- The middle length of a robot's forearm rod, joined for good to a turned stainless fitting at each end.
- The fittings' shoulders are 20 mm in diameter and stand 325 mm apart. From each a spigot reaches 20 mm into this part, and will be turned to suit its bore.
- The pull does not run down the middle: at one end of the rod it acts 12.5 mm off the axis.
- The pull swings by 1.3 kN in each cycle, four million times a year. An end-stop crash brings 2 kN once.
- Air tubes are tied along it, so its outside must be smooth.
- Dry packing hall, no paint.
- 80 a year.

Stock tube of 304 needs no paint and welds to the stainless ends, so the piece is only sawn to 325 mm. The outside follows the fittings' 20 mm.

The wall is settled by the offset pull. With 3 mm the section has 160 mm² and a modulus of 597 mm³. The cycle then gives 1,300 x 12.5 / 597 = 27 MPa of bending and 8 of tension, 35 together. A 2 mm wall would see 1,300 x 12.5 / 464 + 1,300 / 113 = 47 MPa, a third more at a weld that is loaded so often. A crash reaches 54 MPa with the 3 mm wall.

Both ends are closed by the fittings. A 3 mm vent, 40 mm from one end and so clear of the spigot, lets hot air out while the second end is welded.

CAD program (build123d, mm):

```python
"""Right tube."""

from build123d import *

FOREARM = 800
RELIEF_W = 4
WRIST_L = 145
TUBE_D = 20
FORE_WALL = 3
VENT_D = 3
VENT_AT = 40
STUD_AT, STUD_THREAD, STUD_COLLAR = 107, 49, 15  # from the elbow pin
PLUG_HEX_L = 18
PLUG_COLLAR = 10
LONG_L = 127
TUBE_AT = STUD_AT + STUD_THREAD + RELIEF_W + STUD_COLLAR
LEFT_TUBE = FOREARM - TUBE_AT - WRIST_L - PLUG_HEX_L - PLUG_COLLAR
RIGHT_TUBE = LEFT_TUBE - LONG_L


def half_section(*points):
    """The half section, as (radius, z), of a piece that is revolved about Z."""
    with BuildSketch(Plane.XZ) as section:
        with BuildLine():
            Polyline(*points, close=True)
        make_face()
    return section.sketch


def annulus(outer, bore, z0, z1):
    return half_section((bore / 2, z0), (outer / 2, z0), (outer / 2, z1), (bore / 2, z1))


def cut_hole(*points):
    """Cuts a hole of this half section, as (radius, depth), down from each current location."""
    with BuildPart() as hole:
        revolve(half_section((0, 0), *[(r, -depth) for r, depth in points], (0, -points[-1][1])), Axis.Z)
    add(hole.part, mode=Mode.SUBTRACT)


def drilled(d, depth):
    cut_hole((d / 2, 0), (d / 2, depth))


def facing(way, *points):
    """Locations on a face that looks this way."""
    return [Plane(p, z_dir=way).location for p in points]


length = RIGHT_TUBE
wall = FORE_WALL

with BuildPart() as part:
    revolve(annulus(TUBE_D, TUBE_D - 2 * wall, 0, length), Axis.Z)
    with Locations(facing((0, 1, 0), (0, TUBE_D / 2, VENT_AT))):
        drilled(VENT_D, 2 * wall)

result = part.part
```
